- Front label of a bench mixer: it shows which way the speed rises and covers four screw heads against drips.
- It lies in a panel recess 0.5 mm deep. Datum: x = 0 on the panel's centreline, y up the slope. The recess spans x = ±37.3 and y = -0.3 to 75.3, less the corner left of x = -9.8 and below y = 19.7, where a switch sits. The recess's upper edge is a ramp, from the floor at y = 75.3 to the panel's face at y = 77. Corner radii are 2.8 mm, 2.2 at the inner corner.
- Screw heads, 6.7 mm across, lie just under the recess floor at x = ±32, y = 36 and 63.
- Lamp lenses, 3.3 mm across and flush with the panel, stand at (-29.5, 26.5) and (-14.5, 26.5).
- At (19, 46) a nut, 11.5 mm over its corners, stands proud under a 22 mm knob. The knob turns 270 degrees clockwise from lower left to lower right.
- Wiped with detergent and 70% ethanol for five years.
- 10,000 pieces yearly.

The wiping decides how the scale is made. I engrave it 0.3 mm deep into 0.5 mm PET film, so there is no ink to rub off, and PET stands ethanol. A laser engraves the scale and then cuts the windows and outline, with no cutting die to buy.

The film is as thick as the recess is deep, so at the bottom and sides it stands proud only by its adhesive tape, 0.05 mm, and leaves hardly an edge for a cloth to catch. At the top, the recess's ramp alone would lay the film's whole 0.5 mm edge open to a cloth wiped down the slope. So when the label is fitted, that gap, 0.3 mm wide at the floor and 2 mm at the face, is filled with clear neutral-cure silicone, drawn off level with the panel and left to cure before the first wipe. There too the film then stands proud only by its tape, and silicone stands detergent and ethanol. The film is 0.3 mm smaller than the recess all round, with 2.5 mm corner radii, as a sharp corner would lift first. It has no holes over the four screws and reaches 1.6 mm past their heads at the sides.

The lamp windows are 3.5 mm, a close fit round the lenses. The 13 mm hole passes over the nut and disappears under the knob.

The scale starts 1 mm outside the knob's edge. Its six segments cover the 270 degrees and widen from 0.8 to 2.7 mm clockwise, so it shows where the speed rises without any words.

The part in FreeCAD (millimetres):

```python
"""Overlay. When it is fitted, the gap above its upper edge is filled with clear silicone, level with the panel."""

import math
import FreeCAD as App
import Part
from FreeCAD import Vector

OVERLAY_W, OVERLAY_H, OVERLAY_T, OVERLAY_R, NOTCH = 74, 75, 0.5, 2.5, (-9.5, 20)
KNOB_AT = (19, 46)
LAMPS = [(-29.5, 26.5), (-14.5, 26.5)]
LAMP_WINDOW = 3.5
NUT_HOLE = 13
SWEEP = 270
SCALE_R, SCALE_WIDTHS, SCALE_STEPS, SCALE_GAP, ENGRAVE = 12, (0.8, 2.7), 6, 4, 0.3


def polar(r, degrees):
    return r * math.cos(math.radians(degrees)), r * math.sin(math.radians(degrees))


def overlay_plate():
    half, (x, y) = OVERLAY_W / 2, NOTCH
    points = [(x, 0), (half, 0), (half, OVERLAY_H), (-half, OVERLAY_H), (-half, y), (x, y), (x, 0)]
    outline = Part.makePolygon([Vector(px, py, 0) for px, py in points])
    plate = Part.Face(outline).extrude(Vector(0, 0, OVERLAY_T))
    corners = [e for e in plate.Edges if e.BoundBox.ZLength > OVERLAY_T / 2]
    return plate.makeFillet(OVERLAY_R, corners)


def scale_arc(step, across):
    """Start, middle and end of an arc along one segment of the speed scale; across runs from its inner edge, 0, to its outer, 1."""
    pitch, (thin, wide) = SWEEP / SCALE_STEPS, SCALE_WIDTHS
    turns = [step * pitch + a for a in (SCALE_GAP / 2, pitch / 2, pitch - SCALE_GAP / 2)]
    centre = Vector(*KNOB_AT, OVERLAY_T - ENGRAVE)
    return [centre + Vector(*polar(SCALE_R + across * (thin + (wide - thin) * t / SWEEP), 90 + SWEEP / 2 - t), 0) for t in turns]


cuts = [Part.makeCylinder(LAMP_WINDOW / 2, OVERLAY_T, Vector(*lamp, 0)) for lamp in LAMPS]
cuts.append(Part.makeCylinder(NUT_HOLE / 2, OVERLAY_T, Vector(*KNOB_AT, 0)))

for step in range(SCALE_STEPS):
    inner, outer = scale_arc(step, 0), scale_arc(step, 1)
    segment = Part.Wire([
        Part.Arc(*inner).toShape(),
        Part.LineSegment(inner[2], outer[2]).toShape(),
        Part.Arc(*outer[::-1]).toShape(),
        Part.LineSegment(outer[0], inner[0]).toShape(),
    ])
    cuts.append(Part.Face(segment).extrude(Vector(0, 0, ENGRAVE)))

result = overlay_plate().cut(cuts)
Part.show(result)
```
